Eight posts hold the top plate of a quadcopter 26 mm above its deck, and a 3 kg battery is strapped on that plate. An M3 screw enters each post from either end, up to 8 mm deep, and is tightened to about 500 N. At the nose and tail the plates reach only 4.5 mm beyond the screw's centre. Just behind the nose posts, deck and top plate also clamp two upright camera plates, 26.08 mm tall. A plastic holder is pushed over the two rear posts from above and needs a plain round surface to grip. Every gram counts in flight, and 8,000 posts a year are needed.

Length is the size that matters here: eight posts of equal height keep the top plate flat, and they must stay shorter than the camera plates, or these sit loose. I turn them from 5 mm 6061-T6 bar, face them to 26 mm and anodise them black. The finished length is held within 0.05 mm either way, so that even the longest post leaves the camera plates 0.03 mm of pinch. At 8,000 a year this is plain bar work.

A 2.5 mm hole runs right through and is tapped M3 for 9 mm from each end, 1 mm more than the longest screw reaches. The hole also takes out metal that the middle doesn't need.

The 5 mm diameter leaves 1 mm of wall outside the thread. With 0.3 mm chamfers, each end still has about 7 mm² to seat on round a 3.2 mm clearance hole, so 500 N of screw tension presses with some 70 MPa, which aluminium and laminate both stand. The battery's weight adds little to that. The post stays round over its whole length, without spanner flats, so the plastic holder can grip it; at assembly it is spun onto its lower screw by hand.

CAD program (FreeCAD, mm):

```python
"""Standoff."""

import FreeCAD as App
import Part
from FreeCAD import Vector

BAY_H = 26  # clear height between deck and top plate
STANDOFF_D, STANDOFF_TAP, STANDOFF_CHAMFER = 5, 9, 0.3
M3_CORE = 2.5

post = Part.makeCylinder(STANDOFF_D / 2, BAY_H)
rims = [e for e in post.Edges if isinstance(e.Curve, Part.Circle)]
post = post.makeChamfer(STANDOFF_CHAMFER, rims)
post = post.cut(Part.makeCylinder(M3_CORE / 2, BAY_H))
for z in (0, BAY_H - STANDOFF_TAP):
    post = post.cut(Part.makeCylinder(3 / 2, STANDOFF_TAP, Vector(0, 0, z)))

result = post
Part.show(result)
```
